Four of these join a drone's legs to the underside of its hub. That makes 600 a year.

Datum: the point where the leg's axis meets the plate's underside; y points outboard. The plate is 2 mm aluminium and may be drilled, with access from above. The leg is a 14 mm tube that leans 24°, its foot outboard. It ends 12 mm short of the plate, measured along its axis, and may be cross-drilled. It must come out for replacement.

A battery shelf's wall stands parallel to the leg, 16 mm outboard of its axis, from 30 mm down the leg. Stay clear of it.

In a hard landing the ground pushes up at the foot, 196 mm outboard of the datum, until the leg itself gives way at a bending moment of 80 N·m. Count on no help from other tubes. Wet grass and mud are usual.

The leg gives way at this part's mouth, 177 mm inboard of the foot, when the push reaches 80 / 0.177 = 452 N. That puts 452 × 0.196 = 89 N·m on the plate. The part keeps one width of 19 mm, so its whole outline is milled from 6061 bar in one profile, and a jig sets the 24° bore.

The bore is 14.2 mm and grips 34 mm of leg. At the mouth the leg's moment is 80 N·m and the push across the leg is 452 × sin 24° = 184 N. Together they press with about 3.6 kN at the top of the grip and 3.8 kN at the mouth. Over a third of its length the two 2.4 mm side walls then see about 69 MPa at the mouth. A single M4 cross bolt keeps the leg in and lets it be replaced.

The flange is 8 mm thick and runs from y = −23 to 27. Two M4 screws come from above at −18 and 22. The inner one resists tipping about the flange's outer edge, 45 mm away, with 452 × 169 / 45 = 1.7 kN. A 4.5 mm radius eases the corners under the flange. The body is 9.5 mm either side of the leg's axis, so the shelf wall stays clear.

The model, in CadQuery:

```python
"""Leg socket. About the point where the leg's axis meets the lower plate."""

import math
import cadquery as cq

ARM_Z = 477
HUB_GAP = 36
PLATE_T = 2
FLOOR_Z = ARM_Z - HUB_GAP / 2
BELLY_Z = FLOOR_Z - PLATE_T
LEG_LEAN = 24
FOAM_D = 33
SKID_Z = FOAM_D / 2
COS = math.cos(math.radians(LEG_LEAN))
LEG_UP = round((BELLY_Z - SKID_Z) / COS, 2)
LEG_START, LEG_L, LEG_BOLT, LEG_BORE = 7.2, 463, 20, 14.2
LEG_SOCKET_W, LEG_SOCKET_L, LEG_FLANGE, LEG_FLANGE_T, LEG_SCREWS, LEG_THREAD = 19, 46, (-23, 27), 8, (-18, 22), 12
GEAR_HOLE = 4.2

half = LEG_SOCKET_W / 2
leg_top = LEG_START + LEG_L - LEG_UP

sleeve = (
    cq.Workplane("XY")
    .rect(LEG_SOCKET_W, LEG_SOCKET_W)
    .extrude(-LEG_SOCKET_L)
    .rotate((0, 0, 0), (1, 0, 0), LEG_LEAN)
    .cut(cq.Workplane("XY").box(100, 100, 20, centered=(True, True, False)))
)
flange = (
    cq.Workplane("XY", origin=(-half, LEG_FLANGE[0], -LEG_FLANGE_T))
    .box(LEG_SOCKET_W, LEG_FLANGE[1] - LEG_FLANGE[0], LEG_FLANGE_T, centered=False)
)
socket = (
    flange.union(sleeve)
    .edges("|X")
    .edges(cq.selectors.BoxSelector(
        (-half, LEG_FLANGE[0] + 1, -LEG_FLANGE_T - 0.01),
        (half, LEG_FLANGE[1] - 1, -LEG_FLANGE_T + 0.01),
    ))
    .fillet(4.5)
)

# the leg's bore and its cross bolt, drawn upright and then leaned
bore = cq.Workplane("XY", origin=(0, 0, leg_top)).circle(LEG_BORE / 2).extrude(-LEG_SOCKET_L)
bolt = (
    cq.Workplane("YZ", origin=(0, 0, leg_top - LEG_BOLT))
    .circle(GEAR_HOLE / 2)
    .extrude(LEG_SOCKET_W, both=True)
)
screws = (
    cq.Workplane("XY")
    .pushPoints([(0, y) for y in LEG_SCREWS])
    .circle(2)
    .extrude(-LEG_THREAD)
)

result = (
    socket
    .cut(bore.rotate((0, 0, 0), (1, 0, 0), LEG_LEAN))
    .cut(bolt.rotate((0, 0, 0), (1, 0, 0), LEG_LEAN))
    .cut(screws)
)
```
